- Folding blade for a drone's two-blade rotor that turns anticlockwise seen from above. 480 a year, plus spares.
- Datum: the fold pin's axis, mid-height of the blade's eye; x outward. The rotor's axis is at x = -35.
- Pin: a 9.96 mm steel bush. The gap between hub plate and bridge is 9.75 mm and also holds two washers, 25 x 0.5 mm, and 0.25 mm for a wave spring.
- Each rotor lifts 64 N in hover and 115 N in gusts, at up to 4,000 rpm. Its motor gives 3 N m lasting, 5 N m peak.
- The blade folds back by about 90° along the arm; it must end before x = 450 to clear the next folded rotor.
- Neighbouring rotors are 933 mm apart.
- Rain, dust, -10 to 40 °C. Blades get broken, so each must be cheap.

Cheap spares at this number call for an injection mould, so the blade is PA6 with 30% glass, gated at the root.

The tip is at x = 346: a 762 mm rotor, 171 mm from the next. The blade is 64 mm wide in plan at x = 95, and its pitch falls from 20° to 7.2° at the tip. I estimate 66 N a rotor at 2,800 rpm and 135 N at 4,000, still to be tested.

At full speed the blade pulls about 1,860 N by estimate. On the bush that is 1,860 / (10 x 8.5) = 22 MPa; the stress at the bore's edge peaks at about 50 MPa by estimate, still to be tested. The eye is 26 mm across and 8.5 mm thick, with a 10.15 mm bore.

So thick a root would sink and cool slowly. Grooves about 1.5 mm wide core it; they run with the load and end blind, so they add no weld line. Over the first 120 mm beyond the eye the blade rises 3 mm, so that its own pull offsets the lift's bending at the neck.

The model, in CadQuery:

```python
"""Blade CCW."""

import math
import cadquery as cq

ROOT_D = 26
ROOT_T = 8.5
BLADE_BUSH_D = 10
BLADE_ROWS = [(0, 11, -11, 8, 6, 0, 0, 0.9), (16, 12, -12, 8, 5, 0, 0, 0.9), (38, 17, -26, 6.2, 1.8, 13, 0.6, 0.6), (62, 22, -38, 4.5, 0.8, 20, 1.8, 0.45),
              (95, 23, -41, 4.2, 0.7, 18, 2.6, 0.45), (150, 21, -36, 3.8, 0.7, 13.5, 2.7, 0.45), (225, 17.5, -29, 3.1, 0.7, 10, 2.3, 0.45),
              (295, 14, -21, 2.3, 0.7, 8.2, 1.7, 0.45), (346, 11, -15, 1.7, 0.7, 7.2, 1.1, 0.45)]
CORE_W, CORE_SKIN, CORE_DRAFT, EYE_CORE = 1.5, 3, 1, (9.1, 70, 2.7)  # the eye's groove: radius, the angle at which it starts, depth from each face
NECK_CORES = [(12, 26, 50), (7.8, 7, 62), (2.6, 7.4, 62), (-2.6, 7.4, 56), (-7.8, 7, 50), (-12, 21.5, 42)]  # under the neck: y, from, to
BLADE_RISE = (3, 120)  # the blade rises so much over this length from its eye, so that its own pull carries its lift at the neck


def tan(angle):
    return math.tan(math.radians(angle))


def polar(radius, angle):
    return radius * math.cos(math.radians(angle)), radius * math.sin(math.radians(angle))


def chord_z(x, y, pitch):
    high, length = BLADE_RISE
    share = min(max(x - ROOT_D / 2, 0) / length, 1)
    return high * share * (2 - share) + y * tan(pitch)


def blade_stations(count=55):
    """The rows at even steps, on curves that never overshoot them."""
    rates = [[(v - u) / (b[0] - a[0]) for u, v in zip(a, b)] for a, b in zip(BLADE_ROWS, BLADE_ROWS[1:])]
    slopes = [rates[0], *([2 * p * q / (p + q) if p * q > 0 else 0 for p, q in zip(a, b)] for a, b in zip(rates, rates[1:])), rates[-1]]
    for i in range(count):
        x = BLADE_ROWS[0][0] + (BLADE_ROWS[-1][0] - BLADE_ROWS[0][0]) * i / (count - 1)
        k = max(k for k, row in enumerate(BLADE_ROWS[:-1]) if row[0] <= x)
        h = BLADE_ROWS[k + 1][0] - BLADE_ROWS[k][0]
        t = (x - BLADE_ROWS[k][0]) / h
        yield [(1 + 2 * t) * (1 - t) ** 2 * a + t * (1 - t) ** 2 * h * p + t * t * (3 - 2 * t) * b + t * t * (t - 1) * h * q
               for a, b, p, q in zip(BLADE_ROWS[k], BLADE_ROWS[k + 1], slopes[k], slopes[k + 1])]


def skin(hand, side, x, lead, trail, thick, edge, pitch, camber, full):
    """Control points of the upper skin (side 1), the lower (-1) or the camber line (0), from the leading edge back."""
    bulge = side * (thick - edge) / 1.5
    rises = ((lead, 0), (lead - 1, bulge), (lead + full * (trail - lead), bulge + 2.25 * camber), (trail, 0))
    return [cq.Vector(x, hand * y, chord_z(x, y, pitch) + side * edge / 2 + rise) for y, rise in rises]


def blade_edges(hand, row):
    """The crowns of the rounded leading and trailing edges, where the mould parts."""
    middle, out = skin(hand, 0, *row), cq.Vector(0, hand * row[4] / 6, 0)
    return middle[0] + out, middle[-1] - out


def aerofoil(hand, row):
    upper, lower, (nose, tail) = skin(hand, 1, *row), skin(hand, -1, *row), blade_edges(hand, row)
    return cq.Wire.assembleEdges([
        cq.Edge.makeBezier(upper), cq.Edge.makeThreePointArc(upper[-1], tail, lower[-1]),
        cq.Edge.makeBezier(lower[::-1]), cq.Edge.makeThreePointArc(lower[0], nose, upper[0])])


def blade(hand):
    """hand 1 turns anticlockwise seen from above."""
    body = cq.Workplane(obj=cq.Solid.makeLoft([aerofoil(hand, row) for row in blade_stations()]))

    cores = cq.Workplane("XY", origin=(0, 0, ROOT_T / 2))
    for y, x0, x1 in NECK_CORES:
        cores = cores.moveTo((x0 + x1) / 2, hand * y).slot2D(x1 - x0 + CORE_W - 0.1, CORE_W - 0.1)
    cores = cores.extrude(-2 * ROOT_T, taper=-CORE_DRAFT).intersect(body.translate((0, 0, -CORE_SKIN)))

    root = (
        cq.Workplane("XZ")
        .polyline([(0, -ROOT_T / 2), (ROOT_D / 2 - 0.1, -ROOT_T / 2), (ROOT_D / 2, 0), (ROOT_D / 2 - 0.1, ROOT_T / 2), (0, ROOT_T / 2)])
        .close()
        .revolve(360, (0, 0, 0), (0, 1, 0))
    )
    bore = cq.Workplane("XY", origin=(0, 0, -ROOT_T)).circle((BLADE_BUSH_D + 0.15) / 2).extrude(2 * ROOT_T)
    part = body.union(root).cut(bore).cut(cores)

    r, start, deep = EYE_CORE
    inner, outer = r - CORE_W / 2, r + CORE_W / 2
    for side in (1, -1):
        groove = (
            cq.Workplane("XY", origin=(0, 0, side * ROOT_T / 2))
            .moveTo(*polar(outer, start))
            .threePointArc(polar(outer, 180), polar(outer, -start))
            .tangentArcPoint(polar(inner, -start), relative=False)
            .threePointArc(polar(inner, 180), polar(inner, start))
            .tangentArcPoint(polar(outer, start), relative=False)
            .close()
            .extrude(-side * deep)
        )
        part = part.cut(groove)
    return part


result = blade(1)
```
